- Clamps a hollow silicone finger into a gripper's hub and lets air through to it.
- Datum: the mouth of the hub's socket; up is into the hub.
- Finger: D-shaped room of 19.6 × 15.2 mm, from 9.3 mm below the datum to 3.6 above. Over it lies a rubber bead, up to 7.7 mm, with a 16.6 × 12.2 mm opening that widens by 0.4 mm a side at its top. Corners are rounded by 2.2 mm at the flat side; at the back by 8.6 mm in the room and 7.1 in the opening. The room's flat side lies 3.4 mm behind the finger's flat face; the opening and the hub's recess are centred over the room. The insert must go in through that opening by hand, stretching it no more than a quarter.
- Hub: socket floor at 7 mm, with a D-shaped recess of 15.6 × 11.2 mm up to 9.5, its corners rounded by 2.2 mm at the flat side and 6.6 at the back. The bead must end squeezed to the floor, never harder.
- An M4 screw comes down 9 mm behind the finger's flat face and reaches 2.5 mm below the datum. An air channel opens 4.8 mm beside it, to the right as one faces the finger's flat side.
- Load: 0.58 N m bending, and air at 1.6 bar.
- Near food, wet at assembly. 900 needed yearly.

The screw draws this piece up against the bead, so it needs a broad shoulder below and a firm stop above. Acetal is stiff enough, light and smooth against rubber, and it mills cleanly in two set-ups.

The lower body fills the finger's room, 19.6 × 15.2 mm. Above it a boss, 15.4 × 11 mm, runs up to 9.5 mm and meets the end of the hub's recess. That stop sets the bead's squeeze however hard the screw is turned, and the boss takes the side load.

To pass the bead, the lower end has a 30 degree nose that narrows it to 16 × 11.6 mm, smaller than the opening in width and depth. Only its two front corners stand out, by 0.3 mm, and they start inside the opening's wider top. A straight push then stretches the opening's edge by about a fifth. The shoulder's upper edge is rounded by 0.5 mm where it presses on the bead.

The M4 thread has 12 mm of engagement. Its hole is blind, so it makes no second opening into the finger; a separate 3 mm hole for the air runs right through beside it.

The part in CadQuery (millimetres):

```python
"""Root insert."""

import math
import cadquery as cq

EDGE = 0.4  # broken edges and small lead-ins
M4 = 4
M4_CORE = 3.3
RUN = 0.1  # gap on each side of the boss
SOCKET_DEPTH = 7
FINGER_W = 26.4
ROOT_T = 22
BACK_FILLET = 12
FACE_FILLET = 3
ROOT_WALL = 3.4  # round the insert
BEAD_T = 3.4
BEAD_W = 1.5
BEAD_ROOM = 0.5
BEAD_CORNER = 0.5
INSERT_REACH, INSERT_BOSS_H = 9, 2.5  # the boss stops on the end of the hub's recess and so sets the bead's squeeze
NOSE_W, NOSE_ANGLE = 1.8, 30  # but for its front corners the insert's nose is smaller than the bead's opening, and spreads it by a fifth
INSERT_THREAD, INSERT_DRILL = 13.5, 15.7  # blind
SCREW_Y, AIR_X, AIR_D = 9, 4.8, 3
BEAD_INSET = ROOT_WALL + BEAD_W
BOSS_INSET = BEAD_INSET + BEAD_ROOM
BEAD_Z = SOCKET_DEPTH - BEAD_T
NOSE_H = NOSE_W / math.tan(math.radians(NOSE_ANGLE))
BOSS_TOP = SOCKET_DEPTH + INSERT_BOSS_H


def d_shape(width, front, back, back_r, front_r, lean=0):
    """Flat at the front, where the finger's flat face is, and round at the back; its sides lean in by lean degrees."""
    half, back_half = width / 2, width / 2 - (back - front) * math.tan(math.radians(lean))
    return (
        cq.Sketch()
        .polygon([(-half, front), (half, front), (back_half, back), (-back_half, back), (-half, front)])
        .vertices(">Y")
        .fillet(back_r)
        .reset()
        .vertices("<Y")
        .fillet(front_r)
        .reset()
    )


def root_shape(inset):
    """The finger's root section, made smaller all round."""
    return d_shape(FINGER_W - 2 * inset, inset, ROOT_T - inset, BACK_FILLET - inset, max(FACE_FILLET - inset, 2.2))


nose_top = cq.Workplane("XY", origin=(0, 0, NOSE_H - INSERT_REACH))
nose = nose_top.placeSketch(root_shape(ROOT_WALL)).extrude(-NOSE_H, taper=NOSE_ANGLE)
body = (
    nose_top.placeSketch(root_shape(ROOT_WALL))
    .extrude(INSERT_REACH + BEAD_Z - NOSE_H)
    .faces(">Z")
    .edges()
    .fillet(BEAD_CORNER)
)
boss = (
    cq.Workplane("XY")
    .placeSketch(root_shape(BOSS_INSET + RUN))
    .extrude(BOSS_TOP)
    .faces(">Z")
    .edges()
    .chamfer(EDGE)
)

result = (
    body.union(nose)
    .union(boss)
    .faces(">Z")
    .workplane(origin=(0, SCREW_Y, BOSS_TOP))
    .pushPoints([(0, 0)])
    .hole(M4, INSERT_THREAD)
    .pushPoints([(0, 0)])
    .hole(M4_CORE, INSERT_DRILL)
    .pushPoints([(AIR_X, 0)])
    .hole(AIR_D)
)
```
